The right flank of a small humanoid's trunk needs a skin, from hip to shoulder. It protects in falls but carries no part of the frame's load. Five a year.

Datum: hip axis; x forward, z up, y outward from the centreline.

- Frame face at y = 52, M3 threads at (x, z) = (-46, 160), (22, 224).
- Left shell: meets it at y = 0.
- Chest cover: joint at x = 41, M3 screws at (y, z) = (73, 131), (77, 162), (79, 181), (84, 214).
- Back cover: joint at x = -47, M3 at (80, 196). Its lower edge lies at z = 154 out to y = 60, then rises to z = 184 at y = 90.
- Shoulder mount: passes through from x = -54 to 40.7, above z = 249, with its lower rear corner rounded to 20 mm. The shoulder's slope falls outward at 60° through y = 88, z = 249, and the skin follows it.
- Hip motor inside: axis at x = -42, outermost corner at y = 99, z = 85.
- Pelvis plate: its underside starts at z = 33 and rises outward at 25° to the plate's outermost edge at y = 102, z = 81. Ahead of x = 5 the lifted thigh needs 5 mm above that line.
- Leads: leave at the rear, y = 0 to 28, z = 122 to 150, with an M3 clip at (-101, 28, 100).

This is a large curved skin with bosses on the inside, and five a year rule out a mould. I print it in PA12 powder with a 2.5 mm wall, which can flex in a fall, and dye it.

The pelvis plate's edge sets the width. The skin swells to 106 mm from the centreline at the hips, widest at x = -42, which leaves just under 1 mm beside the plate and about 3.7 mm over the motor's corner. Above the hips it narrows to 85 mm and widens again toward the shoulder.

Two bosses, 11 mm across, reach in to the frame. Each leaves 5 mm under its screw head, and the screw goes in through a well from outside.

The covers' screws need threads that survive repeated opening, so lugs on the wall hold brass inserts: four in front and one behind. A sixth takes the lead clip.

The lower rim follows the pelvis plate's underside and rises 6 mm in front for the thigh. The shoulder opening has 0.3 mm of play all round, and the rear seam has an open notch for the leads. The notch runs up through the edge at z = 154. Closed at z = 150, where the leads' room ends, it would leave a free finger 28 mm long, 4 mm high and 2.5 mm thick, which some 7 N at its tip would break.

The part in CadQuery (millimetres):

```python
"""Side shell right. It is drawn as the left one, with y outward, and mirrored at the end, so the finished shell lies at negative y."""

import math
import cadquery as cq

HIP_Y, HIP_CANT, HIP_SETBACK = 88, 25, 42  # the yaw axes lean inward and pass behind the pitch axes
SHOULDER, SHOULDER_UP = (-2, 106, 302), 30  # middle of the pitch servo's face, and the rise of its axis
CLEARANCE = {2: 2.4, 2.5: 2.9, 3: 3.4, 4: 4.5}
CAP_HEAD = {2.5: 4.5, 3: 5.5, 4: 7.0}  # ISO 4762
INSERT = 5
PRINT_PLAY = 0.3
SHELL_WALL = 2.5
SEAM = 0.3
ACTUATOR_FACE = -2
YAW_OUTPUT_Z = 70
PELVIS_T = 5
SIDE_Y = 46
SIDE_T = 6
TOP_Z = 295
TOP_T = 3
SLOPE_DEPTH = 42
MOUNT_X = (-54, 40.7)
MOUNT_BOTTOM = 249
MOUNT_ROUND = 20
SKIN_ROWS = [(24, 106, -98, 14, 3.2, 3.2, -42), (68, 106, -98, 16, 3.2, 3.2, -42), (88, 105, -98, 26, 3.0, 3.2, -42), (104, 98, -97, 45, 3.1, 3.0, -40),
             (122, 90, -92, 61, 3.8, 3.0, -32), (145, 85, -80, 64, 4.6, 3.2, -20), (170, 86, -69, 64, 5, 3.8, -8), (205, 93, -66, 64, 5, 4.4, 0),
             (245, 97, -66, 64, 5, 4.6, 0), (304, 94, -66, 63, 5, 4.6, 0)]
CHEST_SEAM = 41
BACK_SEAM = -47
BACK_COVER_Z = (154, 184)
CHEST_BOLTS = ((131, 73), (162, 77), (181, 79), (214, 84))  # z, y
SHELL_BOLTS, SHELL_GRIP, SHELL_BOSS_R, BACK_COVER_BOLT = ((-46, 160), (22, 224)), 5, 5.5, (196, 80)
GROIN = [(16, -1), (80, -1), (80, 6), (40, 6)]  # in front the hip rim rises out of the way of the lifted thigh: from the yaw axis and the rim
GROIN_ROUND = 30
FLANK_SLIT = (-20, 97), (5, 103), 1.5
LEAD_SLOT = (142, 56, 40)  # middle, width and height; it runs out through the edge under the back cover, so that no thin finger stays above it
CABLE_CLIP = (9, 4.1, 9)
CLIP_BOSS_R = 4.5
PELVIS_CLIP = (-101, 28, 100)
PELVIS_CLIP_TILT = 20

PELVIS = cq.Location((-HIP_SETBACK, HIP_Y, 0), (HIP_CANT, 0, 0))
PELVIS_FLOOR = YAW_OUTPUT_Z - ACTUATOR_FACE - PELVIS_T
tilt = math.radians(PELVIS_CLIP_TILT)
PELVIS_CLIP_SEAT = cq.Plane(PELVIS_CLIP, (0, -1, 0), (-math.cos(tilt), 0, math.sin(tilt)))
SHOULDER_AXIS = cq.Location(SHOULDER, (SHOULDER_UP, 0, 0))
SLOPE = cq.Plane(SHOULDER_AXIS * cq.Location(cq.Plane((0, -SLOPE_DEPTH, 0), (1, 0, 0), (0, 1, 0))))
SIDE_OUT = SIDE_Y + SIDE_T
TOP_OUT = TOP_Z + TOP_T


def beyond(plane, offset=0, depth=300):
    """A block that takes away everything on one side of a plane."""
    return cq.Workplane(plane).workplane(offset=offset).rect(600, 600).extrude(depth)


def section(z, half, back, front, before, behind, mid):
    """The outline at height z, widest at x = mid. before, behind: 2 an ellipse, 3 full, 6 nearly square."""
    edges = []
    for high, power in ((front - mid, before), (back - mid, behind)):
        turns = [k * math.pi / 400 for k in range(401)]
        rise = [abs(math.sin(t)) ** (2 / power) if 0 < k < 400 else 0 for k, t in enumerate(turns)]
        fine = [cq.Vector(mid + high * r, -half * math.copysign(abs(math.cos(t)) ** (2 / power), math.cos(t)), z) for t, r in zip(turns, rise)]
        run = [0]
        for a, b in zip(fine, fine[1:]):
            run.append(run[-1] + (b - a).Length)
        points = [fine[0]]
        for k in range(1, 16):
            s = run[-1] * k / 16
            i = sum(r <= s for r in run) - 1
            points.append(fine[i] + (fine[i + 1] - fine[i]) * ((s - run[i]) / (run[i + 1] - run[i])))
        points.append(fine[-1])
        ways = [cq.Vector(way * high, 0, 0).normalized() * (run[-1] / 16) for way in (1, -1)]
        edges.append(cq.Edge.makeSpline(points, tangents=ways, parameters=list(range(17)), scale=False))
    return cq.Wire.assembleEdges(edges)


def lofted(rows, count):
    """A smooth solid through rows (z, half, back, front, before, behind, mid), laid at even steps."""
    steps = [math.hypot(b[0] - a[0], max(abs(v - u) for u, v in zip(a[1:4], b[1:4]))) for a, b in zip(rows, rows[1:])]
    rates = [[(v - u) / h for u, v in zip(a, b)] for a, b, h in zip(rows, rows[1:], steps)]
    slopes = [rates[0], *([2 * p * q / (p + q) if p * q > 0 else 0 for p, q in zip(a, b)] for a, b in zip(rates, rates[1:])), rates[-1]]
    wires = []
    for i in range(count):
        s, k = i * sum(steps) / (count - 1), 0
        while k < len(steps) - 1 and s > steps[k]:
            s, k = s - steps[k], k + 1
        t, h = s / steps[k], steps[k]
        wires.append(section(*((1 + 2 * t) * (1 - t) ** 2 * a + t * (1 - t) ** 2 * h * p + t * t * (3 - 2 * t) * b + t * t * (t - 1) * h * q
                               for a, b, p, q in zip(rows[k], rows[k + 1], slopes[k], slopes[k + 1]))))
    return cq.Solid.makeLoft(wires)


def trunk_body(wall):
    """The trunk from the canted hip rims to the left shoulder; with a wall, the room inside it."""
    rows = []
    for k, (z, half, back, front, before, behind, mid) in enumerate(SKIN_ROWS):
        a, b = SKIN_ROWS[max(k - 1, 0)], SKIN_ROWS[min(k + 1, len(SKIN_ROWS) - 1)]
        side, rear, fore = (wall * math.hypot(1, (b[i] - a[i]) / (b[0] - a[0])) for i in (1, 2, 3))
        rows.append((z, half - side, back + rear, front - fore, before, behind, mid))
    return cq.Workplane(obj=lofted(rows, 20)).cut(beyond("XY", TOP_OUT - wall)).cut(beyond(SLOPE, -wall))


def skin_lug(x, y, z, half=5.5, length=11):
    """A lug that runs outward from a screw to the skin; it is left standing in the trunk's room."""
    return (
        cq.Workplane("YZ", origin=(x, 0, 0))
        .moveTo(y, z - half)
        .lineTo(130, z - half)
        .lineTo(130, z + half)
        .lineTo(y, z + half)
        .threePointArc((y - half, z), (y, z - half))
        .close()
        .extrude(length)
    )


def shell_barrel(r, y_in, y_out):
    """Cylinders along the shell bolts, between two values of y."""
    return cq.Workplane("XZ", origin=(0, y_in, 0)).pushPoints(SHELL_BOLTS).circle(r).extrude(y_in - y_out)


BACK_ZONE = [(-SIDE_OUT - 8, BACK_COVER_Z[0]), (SIDE_OUT + 8, BACK_COVER_Z[0]), (90, BACK_COVER_Z[1]), (110, BACK_COVER_Z[1]), (110, 320), (-110, 320), (-110, BACK_COVER_Z[1]), (-90, BACK_COVER_Z[1])]

# the skin, with bosses and lugs left standing in the room
bolt_face = SIDE_OUT + SHELL_GRIP
bosses = shell_barrel(SHELL_BOSS_R, SIDE_OUT, bolt_face + 60)
room = trunk_body(SHELL_WALL).cut(bosses)
for z, y in CHEST_BOLTS:
    room = room.cut(skin_lug(CHEST_SEAM - 9, y, z))
room = room.cut(skin_lug(BACK_SEAM - 2, BACK_COVER_BOLT[1], BACK_COVER_BOLT[0]))
left = trunk_body(0).cut(room)

# the seams and the hip rim
left = left.cut(beyond("XZ", -SEAM / 2)).cut(beyond(cq.Plane(PELVIS), PELVIS_FLOOR, -300))
groin = (
    cq.Workplane("XZ")
    .polyline(GROIN)
    .close()
    .extrude(HIP_Y, both=True)
    .edges(cq.selectors.NearestToPointSelector((40, 0, 6)))
    .fillet(GROIN_ROUND)
)
left = left.cut(cq.Workplane(obj=groin.val().moved(PELVIS * cq.Location((0, 0, PELVIS_FLOOR)))))
left = left.cut(beyond("YZ", CHEST_SEAM))
left = left.cut(cq.Workplane("YZ", origin=(BACK_SEAM, 0, 0)).polyline(BACK_ZONE).close().extrude(-60).cut(bosses))

# the block by which the shoulder mount passes through the skin to the frame
(back, front), low = MOUNT_X, MOUNT_BOTTOM - PRINT_PLAY
mount_plug = (
    cq.Workplane(origin=(back - PRINT_PLAY, 0, low))
    .box(front - back + 2 * PRINT_PLAY, 130, 340 - low, centered=False)
    .edges("<X and <Z")
    .fillet(MOUNT_ROUND)
)
left = left.cut(mount_plug)

# clearance holes under the screw heads, with a counterbore above
left = left.cut(shell_barrel(CLEARANCE[3] / 2, SIDE_OUT, bolt_face + 0.01))
left = left.cut(shell_barrel(CAP_HEAD[3] / 2 + 0.4, bolt_face, bolt_face + 60))

clip_outline = (
    cq.Sketch()
    .push([(CABLE_CLIP[0] / 2, 0)])
    .rect(CABLE_CLIP[0] + 2 * CLIP_BOSS_R, 2 * CLIP_BOSS_R)
    .reset()
    .vertices()
    .fillet(2)
)
left = left.union(cq.Workplane(PELVIS_CLIP_SEAT).placeSketch(clip_outline).extrude(-INSERT - 4))

# seats for heat-set M3 inserts, with room beneath for the screw's tip
left = (
    left
    .cut(cq.Workplane("YZ", origin=(CHEST_SEAM, 0, 0)).pushPoints([(y, z) for z, y in CHEST_BOLTS]).circle(2).extrude(-INSERT - 2))
    .cut(cq.Workplane("YZ", origin=(BACK_SEAM, BACK_COVER_BOLT[1], BACK_COVER_BOLT[0])).circle(2).extrude(INSERT + 2))
    .cut(cq.Workplane(PELVIS_CLIP_SEAT).circle(2).extrude(-INSERT - 2))
)

lead_slot = cq.Workplane("YZ", origin=(-70, 0, LEAD_SLOT[0])).rect(*LEAD_SLOT[1:]).extrude(-40).edges("|X").fillet(6)
left = left.cut(lead_slot)

(x0, z0), (x1, z1), slit = FLANK_SLIT
flank_slit = (
    cq.Workplane("XZ", origin=((x0 + x1) / 2, 120, (z0 + z1) / 2))
    .slot2D(math.hypot(x1 - x0, z1 - z0) + slit, slit, math.degrees(math.atan2(z1 - z0, x1 - x0)))
    .extrude(40)
)
left = left.cut(flank_slit)

result = left.mirror("XZ")
```
